- Holds one foot of a clamp arm on the square end of its shaft; each arm needs two, so 3,000 a year.
- Datum: the shaft's axis, y = 0, with the arm's foot on the +y side.
- Shaft: 16 mm square, standing on its corner, so its diagonals lie along x and y. The corners on y are rounded to 2.2 mm.
- The foot is 39 mm long and 10 mm wide. Its flat ends at y = 0.5, and it has M6 threads 9 mm deep at x = ±14.5.
- Torque through this foot: 190 N m at worst.
- The clamp's body starts 24.5 mm from the axis. Nothing that turns may reach it, screw heads included.
- It must come off and go on again without play.
- Weld spatter lands on it.

The clearance to the body sets the shape. An M6 head is 6 mm high and reaches x = 19.5. With its seat at y = -8.5, its outer corner turns at 24.3 mm and just passes. The ears are therefore cut back to 8.5 mm, while the middle stands out to 15.5 mm and leaves 5 mm of steel under the notch.

The notch is a V with a 2 mm root radius, which clears the shaft's corner so that only the flats bear. The cap stops at y = -0.5. The 1 mm gap to the foot lets the screws wedge the square tight, also after refitting.

This is a short prism, so it is milled from flat bar to 10 mm thickness, in 42CrMo4. It is hardened to 48 HRC because the section under the notch is small and the flats press hard on it, then blackened. A 1.5 mm radius joins ear and middle and ends where the screw head begins.

The part in OpenSCAD (millimetres):

```openscad
// Arm cap.

$fn = 96;

SQUARE = 16;
LEG_HALF = 19.5;
LEG_T = 10;
SPLIT = 0.5;
NOTCH = SQUARE / sqrt(2);
NOTCH_R = 2;
ARM_SCREW_X = 14.5;
ARM_CAP_EAR = 8.5;
ARM_CAP_H = 15.5;
ARM_CAP_BOSS = 8;
ARM_CAP_ROOT_R = 1.5;
M6_CLEAR = 6.4;

eps = 0.01;

// The boss between its two ears, with filleted roots.
module outline() {
    right = [
        [ARM_CAP_BOSS, -ARM_CAP_H],
        [ARM_CAP_BOSS, -ARM_CAP_EAR],
        [LEG_HALF, -ARM_CAP_EAR],
        [LEG_HALF, -SPLIT]
    ];
    left = [for (i = [len(right) - 1 : -1 : 0]) [-right[i][0], right[i][1]]];

    offset(r = -ARM_CAP_ROOT_R)
        offset(delta = ARM_CAP_ROOT_R)
            polygon(concat(right, left));
}

// A square on its corner, with its top and bottom corners rounded.
module diamond(half, r) {
    hull() {
        polygon([[half, 0], [0, half - 2 * r], [-half, 0], [0, 2 * r - half]]);
        for (a = [-1, 1])
            translate([0, a * (half - r * sqrt(2))])
                circle(r);
    }
}

// Cuts a hole from its mouth along -y.
module bore(d, depth) {
    rotate([90, 0, 0])
        translate([0, 0, -eps])
            cylinder(d = d, h = depth + eps);
}

difference() {
    linear_extrude(height = LEG_T, center = true)
        outline();

    linear_extrude(height = 2 * LEG_T, center = true)
        diamond(NOTCH, NOTCH_R);

    for (a = [-1, 1])
        translate([a * ARM_SCREW_X, -SPLIT, 0])
            bore(M6_CLEAR, ARM_CAP_H);
}
```
